Pipe stands on a cutting machine rest on two parallel walls with their top at z = 500, which run for 12.4 m along the pipe; x is measured from the pipe's axis. Each stand has a base 1,640 wide and 660 long, and ribs under it that reach x = +-700 and must fit between the walls. The table begins at x = 930 on one side, and a rail beam's cover at x = 920 on the other. A stand with its share of a 3 t pipe weighs 17 kN, sparks fall into the space between the walls, and 160 wall lengths are made a year, eight to a machine.

Eight lengths for two walls of 12.4 m makes each one 3,100 mm. I fold them from 8 mm S235 as a channel that opens outward, so the inner face is smooth for the ribs and for sweeping out slag. That face is at x = 710, 10 mm clear of the ribs on each side.

The top flange runs out to x = 900, which leaves 20 mm to the nearer neighbour. The base reaches x = 820, and the bend's outer radius takes the flange's first 20 mm, so it has 90 mm of flat to bear on, and it can be set anywhere along the wall. The 100 mm foot flange spreads the load on the floor.

Each wall takes 8.5 kN from a stand. At worst the base bears at its very end, 106 mm from the middle of the web. Spread over the base's 660 mm, that bends the flange with 0.9 kN m, or 130 MPa. The wall is painted.

The wall's own weight is not enough to hold it to the floor. A base that bears at its very end presses at x = 820, 10 mm beyond the foot's edge at x = 810, and pushes the wall over outward with 8.5 kN x 10 mm = 85 N m. The wall's weight holds against that with 1.45 kN x 67 mm = 97 N m, which is too little if two stands on one length bear so, with 170 N m, or if a pipe swings against a stand. So its foot flange has four 13.5 mm holes for M12 floor anchors, at x = 770 and 450 and 1,350 mm to each side of the wall's middle. At 40 mm from the foot's edge, a single anchor holds the 85 N m with a pull of 2.1 kN. The table leaves only 30 mm beside the top flange, so the foot cannot be reached from that side: the top flange has a 32 mm hole straight above each anchor, through which it is set and tightened before the stands go on. At these holes the flange bears under 90 MPa, less than at the web.

The part in CadQuery (millimetres):

```python
"""Channel wall."""

import cadquery as cq

CHANNEL_X = (710, 900)
CHANNEL_Z = 500
CHANNEL_L = 3100
ANCHOR_X, ANCHOR_Y = 770, (-1350, -450, 450, 1350)
ANCHOR_HOLE, KEY_HOLE = 13.5, 32  # in the foot, for M12; in the top flange straight above, to set and tighten the anchor through
BEND_RADIUS = 1.5  # inside, times the thickness

T = 8  # sheet thickness
FOOT = 100
x0, x1 = CHANNEL_X
bend = BEND_RADIUS * T + T  # outside radius, and where the flats begin

# The folded section, outer face first, then back along the inner face
result = (
    cq.Workplane("XZ")
    .moveTo(x1, CHANNEL_Z)
    .lineTo(x0 + bend, CHANNEL_Z)
    .tangentArcPoint((x0, CHANNEL_Z - bend), relative=False)
    .lineTo(x0, bend)
    .tangentArcPoint((x0 + bend, 0), relative=False)
    .lineTo(x0 + FOOT, 0)
    .lineTo(x0 + FOOT, T)
    .lineTo(x0 + bend, T)
    .tangentArcPoint((x0 + T, bend), relative=False)
    .lineTo(x0 + T, CHANNEL_Z - bend)
    .tangentArcPoint((x0 + bend, CHANNEL_Z - T), relative=False)
    .lineTo(x1, CHANNEL_Z - T)
    .close()
    .extrude(CHANNEL_L / 2, both=True)
)

for z, d in ((0, ANCHOR_HOLE), (CHANNEL_Z, KEY_HOLE)):
    holes = (
        cq.Workplane("XY", origin=(0, 0, z - 10))
        .pushPoints([(ANCHOR_X, y) for y in ANCHOR_Y])
        .circle(d / 2)
        .extrude(20)  # reaches 10 to each side of the flange's outer face
    )
    result = result.cut(holes)
```
